- Handle of the air shutter on a stove door. It moves the shutter sideways and clamps the spring that holds it.
- Datum: the knob's seat; z out from the door.
- Below the seat come a spring 1.4 high (4.8 outside, for a 3.5 shaft), a washer 0.5, the door's sheet 1, the shutter 1, and an M3 lock nut 3.7 high.
- The shank runs along a slot 3.3 wide in the door.
- A D-shaped pull ring of 1.5 mm wire swings from the knob, its axis at z 3. The ring is 13.5 wide inside, and its two ends are closed into the knob from opposite sides.
- Pull: up to 20 N sideways at the ring.
- It gets to about 90 °C and is worked with gloves, outdoors.
- Quantity: 2,000 a year.

One turned piece with its own stud saves a separate screw. It is made from stainless steel 304, which stands the weather and the heat.

The stack under the seat adds up to 7.6 mm, so the 3 mm stud is 9 mm long and shows 1.4 mm beyond the nut. With 20 N at the ring, 6.4 mm from the middle of the shutter's sheet, the stress in the thread's 2.39 mm core is 20 x 6.4/1.34 = 96 MPa, well within the steel's strength.

The head is 9.5 mm in diameter. It covers the spring and leaves 2 mm each side inside the ring. At 5.5 mm it is just long enough for a 2 mm cross hole at z 3, with 1.5 mm of metal above it. The hole gives the 1.5 mm wire room to swing.

Both ends are chamfered by 0.4 mm. Everything but the cross hole is turned in one chucking.

The model, in FreeCAD:

```python
"""Knob. The stud's plain root runs in the door's slot. The knob gets hot, and is worked by its ring with gloves."""

import FreeCAD as App
import Part
from FreeCAD import Vector

KNOB_D = 9.5
KNOB_L = 5.5
KNOB_CHAMFER = 0.4
KNOB_THREAD, KNOB_STUD = 3, 9
RING_HOLE = 2
RING_AT = 3

knob = Part.makeCylinder(KNOB_D / 2, KNOB_L)
knob = knob.makeChamfer(
    KNOB_CHAMFER, [e for e in knob.Edges if isinstance(e.Curve, Part.Circle)]
)

stud = Part.makeCylinder(KNOB_THREAD / 2, KNOB_STUD, Vector(0, 0, -KNOB_STUD))
stud = stud.makeChamfer(
    KNOB_CHAMFER, [e for e in stud.Edges if e.CenterOfMass.z < -KNOB_STUD + 0.01]
)

ring_hole = [
    Part.makeCylinder(RING_HOLE / 2, KNOB_D, Vector(0, 0, RING_AT), Vector(side, 0, 0))
    for side in (1, -1)
]

result = knob.fuse(stud).cut(ring_hole)
Part.show(result)
```
